At the top of a drone's mast, this lower half of a housing carries a satellite receiver with compass, which must face forward and see the sky through rain. Heights count from the mast's 16 mm shoulder: above it stands a 13.5 mm tip, 9 mm long, with a flat facing aft 6 mm from the axis; the receiver, 54 mm across, has its underside at 10.4 mm, with two 3 mm holes, 4 mm deep, on a 22 mm radius, 30 degrees forward of straight left and straight right; and the cap, 74 mm outside with a 1.4 mm wall, ends at 15 mm. The receiver's lead goes down the hollow mast, all joints are bonded, and 60 are needed a year.

The housing must let radio through and leave the compass alone, which rules out metal. Sixty a year does not pay for a mould, so I print it in PA12 and paint it.

The hub's bore is 13.7 mm with a matching flat, 0.1 mm clear all round for adhesive. The flat sets the heading without a jig. The hub stands on the mast's shoulder at the same 16 mm diameter and flares at R4 into the floor, which widens the root where wind on the housing bends it.

Floor and side wall are 2.6 mm thick. At the seam the wall steps in to a lip 71 mm across and 2.5 mm high, which centres the cap and gives the glue a face.

Three 7 mm posts bring the receiver to its height. Two of them end in 2.8 mm pegs that enter its holes, so it can be bonded in only one direction.

The model, in CadQuery:

```python
"""Radome base. z = 0 is the underside of its floor, 4 mm above the mast's shoulder, so the mast's tip ends at z = 5; +Y points aft."""

import math
import cadquery as cq

GLUE = 0.2  # across a diameter: a bond line of 0.1 on each side


def sin(degrees):
    return math.sin(math.radians(degrees))


def cos(degrees):
    return math.cos(math.radians(degrees))


def polar(radius, degrees):
    return radius * cos(degrees), radius * sin(degrees)


MAST_D = 16
MAST_TIP_D = 13.5
MAST_TIP = 5
MAST_FLAT = 6
RADOME_D, RADOME_H, RADOME_SEAM, RADOME_WALL, RADOME_EDGE_R, RADOME_LIP, RADOME_BLEND_R = 74, 26, 11, 1.4, 10, 2.5, 4
GNSS_Z = MAST_TIP + RADOME_WALL
GNSS_POST_R = 22
GNSS_POST_D = 7
GNSS_PEG_D = 3
GNSS_PEG_H = 3
GNSS_POSTS, GNSS_PEGS = (90, 210, 330), (210, 330)


def radome_form(inset):
    return (
        cq.Workplane("XY", origin=(0, 0, inset))
        .circle(RADOME_D / 2 - inset)
        .extrude(RADOME_H - 2 * inset)
        .edges("%CIRCLE")
        .fillet(RADOME_EDGE_R - inset)
    )


lip_d = RADOME_D - 2 * RADOME_WALL - GLUE
lip = cq.Workplane("XY", origin=(0, 0, RADOME_SEAM)).circle(lip_d / 2).extrude(RADOME_LIP)

# the hub, blended into the mast
hub = (
    cq.Workplane("XZ")
    .moveTo(0, -RADOME_BLEND_R)
    .lineTo(MAST_D / 2, -RADOME_BLEND_R)
    .threePointArc(
        (MAST_D / 2 + RADOME_BLEND_R * (1 - cos(45)), RADOME_BLEND_R * (sin(45) - 1)),
        (MAST_D / 2 + RADOME_BLEND_R, 0),
    )
    .lineTo(MAST_D / 2, 0)
    .lineTo(MAST_D / 2, GNSS_Z)
    .lineTo(0, GNSS_Z)
    .close()
    .revolve(360, (0, 0, 0), (0, 1, 0))
)

# the receiver is bonded on these posts
posts = (
    cq.Workplane("XY", origin=(0, 0, RADOME_WALL))
    .pushPoints([polar(GNSS_POST_R, angle) for angle in GNSS_POSTS])
    .circle(GNSS_POST_D / 2)
    .extrude(GNSS_Z - RADOME_WALL)
)
pegs = (
    cq.Workplane("XY", origin=(0, 0, GNSS_Z))
    .pushPoints([polar(GNSS_POST_R, angle) for angle in GNSS_PEGS])
    .circle((GNSS_PEG_D - GLUE) / 2)
    .extrude(GNSS_PEG_H)
)

mast_tip = (
    cq.Workplane("XY")
    .circle((MAST_TIP_D + GLUE) / 2)
    .extrude(GNSS_Z, both=True)
    .cut(
        cq.Workplane("XY")
        .center(0, MAST_FLAT + GLUE / 2 + MAST_D / 2)
        .rect(MAST_D, MAST_D)
        .extrude(2 * GNSS_Z, both=True)
    )
)

result = (
    radome_form(0)
    .intersect(cq.Workplane("XY").box(2 * RADOME_D, 2 * RADOME_D, RADOME_SEAM, centered=(True, True, False)))
    .union(lip)
    .cut(radome_form(RADOME_WALL + 1.2))
    .union(hub)
    .union(posts)
    .union(pegs)
    .cut(mast_tip)
)
```
